A thin-walled plastic aileron must take the force of its control horn. We want something inside it for the horn's screws to bite into. 120 a year.

Measured back from the hinge axis, at the aileron's middle: the walls are 0.8 mm thick and converge, 22.6 mm apart inside at 11 mm and 15.4 mm at 39 mm. An inner web stands at 40 mm. A hinge notch, 6.4 mm wide, cuts in to 9.5 mm and must stay free. The cell is open at the aileron's ends, half a metre away.

The horn's foot is 2 mm thick and lies on one wall. Four tapping screws of 2.9 x 13 mm hold it, at 16 and 32 mm, 8 mm to each side of the middle. The pushrod pulls with up to 167 N on a 30 mm arm, which is 5 N m.

Screws in a 0.8 mm wall would tear out, as it holds less than one turn of their 1.1 mm pitch. The 5 N m act about the hinge; midway between the screw rows, the rod passes 18.4 mm from the foot's seat at neutral, and 25.9 mm with the aileron swung 20° away from the horn. There it tips the foot with 167 N x 25.9 mm = 4.3 N m. Over rows 16 mm apart that is 270 N, or 135 N a screw. The rod then also slants 24.6° to the foot and, when it pushes, lifts it with 70 N, 21 mm to one side of the screws' middle. That adds 17 N and 46 N, so one screw takes up to 198 N. A solid block gives each about 10 mm of thread.

It fills the height of the cell less 0.15 mm a side, and is bonded to both walls, so the far wall shares the load. Its 48 mm of length spreads the bond well past the screws. The front face stops at 11 mm, 1.5 mm clear of the hinge notch; the back stops just short of the web, which guides the block as it is pushed down the cell.

The tapered section and slanted holes would need awkward fixturing to mill. Sintered PA12 gives both directly at 120 a year, and is tough enough for tapping screws. The 2.2 mm pilot holes run right through, so that powder falls out and the block can be lined up with the holes in the wall.

CAD program (build123d, mm):

```python
"""Aileron filler."""

import math
from collections import namedtuple
from build123d import *

DATUM = 925
BOND = 0.15  # glue line
PLY = 4
WING_WALL = 0.7
EDGE_R = 3
ROOT_Y, TIP_Y = 420, 2000
WING_LEAD, WING_TRAIL = (296, 170), (-296, -222)  # x at ROOT_Y and TIP_Y
WING_UP, WING_LOW = 0.095, 0.045  # heights over and under the chord, as parts of it
AILERON_Y = (945, 1965)
FLAP_CHORD = 85
FLAP_WALL = 0.8
EYE_WIDTH = 4
LINK_PLAY = 0.15
ARM_THICK = 3
HORN_THICK = 2
SERVO_LUG_Z = 11
HORN_FOOT = (-42, -10, 32)
HORN_SCREWS = ((-32, -16), 8)
HORN_HOLE = 3.2
HORN_PILOT = 2.2
FILLER_FRONT, FILLER_LENGTH = -11, 48  # a block fills the surface under the horn, takes its screws and is bonded to both walls
COVER_SCREW = (70, 48)


def steps(a, b, count):
    return [a + (b - a) * k / count for k in range(count + 1)]


class Surface:
    """A skin: point(s, u) runs round the section at station s; axis(s) is square to that section."""

    def __init__(self, point, runs, axis):
        self.point, self.runs, self.axis = point, runs, axis

    def tangent(self, s, u):
        low, high, here = self.runs[0][0], self.runs[-1][-1], self.point(s, u)
        sides = [(self.point(s, u + e) - here).normalized() * math.copysign(1, e) for e in (-1e-4, 1e-4) if low <= u + e <= high]
        return sum(sides[1:], sides[0]).normalized()

    def along(self, s, u):
        return (self.point(s + 0.2, u) - self.point(s - 0.2, u)).normalized()

    def inward(self, s, u):
        along = self.along(s, u)
        return along.cross(self.tangent(s, u)).normalized() * math.copysign(1, along.dot(self.axis(s)))

    def inset(self, s, u, wall):
        """The point of the same section that lies one wall under the skin."""
        if not wall:
            return self.point(s, u)
        step, along = self.inward(s, u) * wall, self.along(s, u)
        return self.point(s, u) + step - along * (step.dot(self.axis(s)) / along.dot(self.axis(s)))

    def curves(self, s, wall=0):
        return [[self.inset(s, u, wall) for u in run] for run in self.runs]


X, Y, Z = Vector(1, 0, 0), Vector(0, 1, 0), Vector(0, 0, 1)


def foil(lead, trail, height, u, edge=EDGE_R):
    """Half an aerofoil as (x, z): u 0 to 1 from the nose to the straight tail wedge's end, 1 to 2 round the trailing edge."""
    naca = lambda t: 2.969 * math.sqrt(t) - 1.26 * t - 3.516 * t**2 + 2.843 * t**3 - 1.015 * t**4
    wedge = math.atan(1.85 * height)
    if not 0 <= u <= 2:  # straight on past the chord plane
        return (lead, 3.04 * height * (lead - trail) * u) if u < 0 else (trail, edge * (math.pi / 2 - wedge) * (2 - u))
    if u > 1:
        turn = wedge + (math.pi / 2 - wedge) * (u - 1)
        return trail + edge * (1 - math.sin(turn)), edge * math.cos(turn)
    chord, t = lead - trail - edge * (1 - math.sin(wedge)), u * u
    full = naca(1.05 * t) if t < 0.714 else naca(0.7497) * (1 - t) / 0.286
    return lead - chord * t, height * chord * full + edge * math.cos(wedge) * (1 - (1 - min(t / 0.714, 1)) ** 2)


def between(ends, t):
    return ends[0] + (ends[1] - ends[0]) * t


def wing_row(y):
    """Leading x, trailing x, upper and lower height of the left wing."""
    t = (y - ROOT_Y) / (TIP_Y - ROOT_Y)
    return between(WING_LEAD, t), between(WING_TRAIL, t), WING_UP, WING_LOW


def panel(row, side):
    """The upper (1) or lower (-1) face of a flying surface whose chord plane is z = 0 and whose span is y."""
    def point(y, u):
        lead, trail, up, low, *edge = row(y)
        x, z = foil(lead, trail, up if side > 0 else low, u, *edge)
        return Vector(x, y, side * z)
    return Surface(point, [steps(-0.012, 1, 18), steps(1, 2.3, 4)], lambda y: -Y * side)


def at(origin, z=Z, x=None):
    z = Vector(z).normalized()
    x = Vector(x) if x is not None else X if abs(z.X) < 0.9 else Z
    return Location(Plane(origin, x_dir=x - z * x.dot(z), z_dir=z))


def other_side(v):
    v = Vector(v)
    return Vector(v.X, -v.Y, v.Z)


def pair(place, flip="y"):
    """A place on the left and its mirror image on the right, for a piece that is symmetric along its own axis flip."""
    p = Plane(place)
    return [place, at(other_side(p.origin), other_side(p.z_dir) * (-1 if flip == "z" else 1), other_side(p.x_dir) * (-1 if flip == "x" else 1))]


def sides(places, flip="y"):
    """All the left places, then all the right ones."""
    return [pair(p, flip)[k] for k in (0, 1) for p in places]


Bore = namedtuple("Bore", "mouth out d depth tapped", defaults=(False,))


def drills(bores):
    return [Solid.make_cylinder(b.d / 2, b.depth + 3, Plane(Vector(b.mouth) + Vector(b.out) * 3, z_dir=-Vector(b.out))) for b in bores]


def solve(rises, low, high):
    """Where a rising function passes zero."""
    for _ in range(30):
        low, high = ((low + high) / 2, high) if rises((low + high) / 2) < 0 else (low, (low + high) / 2)
    return low


CHORD_PLANE = Pos(0, 0, DATUM)
ARM_FACE = EYE_WIDTH / 2 + LINK_PLAY  # from the middle of the pushrod
SERVO_FACE = ARM_FACE + 2 * ARM_THICK
LUG_FACE = SERVO_FACE + SERVO_LUG_Z


class Flying:
    """A wing or tail panel with a control surface whose hinge runs parallel to the trailing edge."""

    def __init__(self, row, wall, place, ends, side):
        self.row, self.wall, self.place, self.ends, self.side = row, wall, place, ends, side
        self.along = Vector(row(1000)[1] - row(0)[1], 1000, 0).normalized()
        self.ahead = self.along.cross(Z)
        self.servo_y = between(ends, 0.5)
        horn_y = self.servo_y - side * (LUG_FACE + PLY / 2) * self.along.Y
        top, bottom = (self.skin(horn_y, 0, s, 0, FLAP_CHORD) for s in (1, -1))
        self.height, self.nose = (top + bottom) / 2, round((top - bottom) / 2 - 0.2, 1)
        self.length = (ends[1] - ends[0]) / self.along.Y
        self.web_face = self.nose + 2.5
        self.linkage = at(self.hinge(horn_y), Z * side, self.ahead)
        self.cover = self.linkage * Pos(0, ARM_FACE, 0)
        self.flank = math.asin((self.nose - EDGE_R) / math.hypot(FLAP_CHORD - EDGE_R, self.height)) + side * math.atan(self.height / (FLAP_CHORD - EDGE_R))
        self.surface = at(self.hinge(self.servo_y), self.ahead.cross(Z), self.ahead)
        self.horn_seat = Rot(0, -math.degrees(self.flank), 0) * Pos(0, 0, self.nose + BOND)  # on the surface's flank, seen from the linkage

    def skin(self, y, forward, side, wall, chord=FLAP_CHORD):
        """Height of a face, so far in front of the hinge."""
        surface, x = panel(self.row, side), self.row(y)[1] + (chord + forward) / self.along.Y
        return surface.inset(y, solve(lambda u: x - surface.inset(y, u, wall).X, 0.05, 1), wall).Z

    def hinge(self, y):
        return Vector(self.row(y)[1] + FLAP_CHORD / self.along.Y, y, self.height)

    def station(self, y, square=False):
        """A rib's plane: x forward from the hinge, y up from the chord."""
        ahead = X if square else self.ahead
        return Plane(self.hinge(y) - Z * self.height, x_dir=ahead, z_dir=ahead.cross(Z))

    def cover_line(self, x):
        """Height of the skin in the servo cover's own frame."""
        return self.side * (self.skin(self.cover.position.Y, x, self.side, 0) - self.height)

    def cover_seats(self):
        """On the skin, under the cover's two screws."""
        x, y = COVER_SCREW
        return [at((x, side * y, self.cover_line(x)), (self.cover_line(x - 0.5) - self.cover_line(x + 0.5), 0, 1)) for side in (1, -1)]

    def end_rib_y(self, k):
        return self.ends[k] + (k - 0.5) * PLY * self.along.Y


WING = Flying(wing_row, WING_WALL, CHORD_PLANE, AILERON_Y, -1)


def rounded(x, y, radius):
    """A rectangle from its two x and two y."""
    with BuildSketch() as sketch:
        with Locations((between(x, 0.5), between(y, 0.5))):
            RectangleRounded(x[1] - x[0], y[1] - y[0], radius)
    return sketch.sketch


RIB_FROM_BLADE = LUG_FACE + PLY / 2 - ARM_FACE  # the foot reaches across the middle of the surface
HORN_HOLES = [Bore(Vector(x, RIB_FROM_BLADE + way * HORN_SCREWS[1], HORN_THICK), Z, HORN_HOLE, HORN_THICK + 1) for x in HORN_SCREWS[0] for way in (1, -1)]


def under_horn(flying, d, depth):
    """The holes of the horn's screws, from the flank of the surface and in its frame."""
    foot = Plane(flying.surface.inverse() * flying.linkage * flying.horn_seat * Pos(0, ARM_FACE, -HORN_THICK - BOND))
    return [Bore(foot.from_local_coords(b.mouth), foot.z_dir, d, depth) for b in HORN_HOLES]


def teardrop(flying, inset):
    """Round nose about the hinge, straight flanks, round trailing edge."""
    big, small, tail = flying.nose - inset, EDGE_R - inset, Vector(EDGE_R - FLAP_CHORD, -flying.height)
    back, lean = tail.normalized(), math.degrees(math.acos((big - small) / tail.length))
    up, down = back.rotate(Axis.Z, -lean), back.rotate(Axis.Z, lean)
    return Face(Wire([Edge.make_three_point_arc(down * big, -back * big, up * big), Edge.make_line(up * big, tail + up * small),
                      Edge.make_three_point_arc(tail + up * small, tail + back * small, tail + down * small), Edge.make_line(tail + down * small, down * big)]))


HEEL_WEB_X = HORN_FOOT[0] + 2
flying = WING

with BuildPart() as block:
    with BuildSketch():
        add(teardrop(flying, FLAP_WALL + BOND))
        add(rounded((HEEL_WEB_X + FLAP_WALL / 2 + BOND, FILLER_FRONT), (-FLAP_CHORD, FLAP_CHORD), 1), mode=Mode.INTERSECT)
    extrude(amount=FILLER_LENGTH / 2, both=True)
    add(drills(under_horn(flying, HORN_PILOT, 2 * flying.nose)), mode=Mode.SUBTRACT)

result = block.part
```
